We need a small support that ties a horizontal plate to a vertical post inside a reception robot. The plate carries the plastic covers round the waist. There is one support on each side, so two a year.

Take as datum the corner where the post's outer face meets the plate's underside. The post is a 30 mm aluminium profile with an 8 mm slot down the middle of that face; an M6 slot nut sits 32 mm below the corner. The plate is 6 mm thick and has a tapped M6 hole 32 mm out from the corner, in line with the slot.

A visitor may lean on the covers. Assume that one support takes 100 N downward at the plate's hole. It is dry indoors, and the part is out of sight. No tooling, please.

Two faces at a right angle and one screw in each call for a plain angle. I cut it from 3 mm 5052-H32 sheet by laser and bend it once, with a 3 mm inside radius; this alloy bends well at that radius.

Both legs are 46 mm long and 28 mm wide, with a 6.6 mm hole 32 mm from the outer corner. That leaves 14 mm beyond each hole's centre. The two legs are alike, so the bracket can't be fitted the wrong way round, and one piece serves both sides.

The 100 N acts about 30 mm from the upright leg and bends it with some 3,050 N mm. The weakest section is across the screw hole, 21.4 mm wide: 3,050 / (21.4 × 3² / 6) = 95 MPa, half of the sheet's yield of about 190 MPa. A gusset isn't needed.

The part in build123d (millimetres):

```python
"""Column bracket, drawn upside down: the origin is the corner under the plate, +x runs out along the plate and +z runs down the post."""

from build123d import *

SHEET = 3
BEND_R = 3
CLEAR = {3: 3.4, 4: 4.5, 5: 5.5, 6: 6.6, 8: 9, 12: 13.5}  # ISO 273 medium
BRACKET_LEG, BRACKET_W, BRACKET_HOLE = 46, 28, 32
CUT = Mode.SUBTRACT
FRONT = Plane.XZ  # x to the right, z up, seen from the front
SIDE = Plane.YZ


def rounds(d, z0, z1, points=((0, 0),), mode=Mode.ADD, on=Location()):
    add([on * Solid.make_cylinder(d / 2, z1 - z0, Plane((x, y, z0))) for x, y in points], mode=mode)


def holes(d, z0, z1, points=((0, 0),), on=Location()):
    rounds(d, z0, z1, points, CUT, on)


def bends(sketch, corners):
    """Rounds a bent section at pairs of inner and outer corners."""
    for pair in corners:
        for corner, r in zip(pair, (BEND_R, BEND_R + SHEET)):
            fillet(sketch.vertices().sort_by_distance(corner)[0], r)


with BuildPart() as bracket:
    with BuildSketch(FRONT) as angle:
        Polygon((0, 0), (BRACKET_LEG, 0), (BRACKET_LEG, SHEET), (SHEET, SHEET), (SHEET, BRACKET_LEG), (0, BRACKET_LEG), align=None)
        bends(angle, [((SHEET, SHEET), (0, 0))])
    extrude(amount=BRACKET_W / 2, both=True)
    holes(CLEAR[6], 0, SHEET, [(BRACKET_HOLE, 0)])
    holes(CLEAR[6], 0, SHEET, [(0, BRACKET_HOLE)], SIDE.location)

result = bracket.part
```
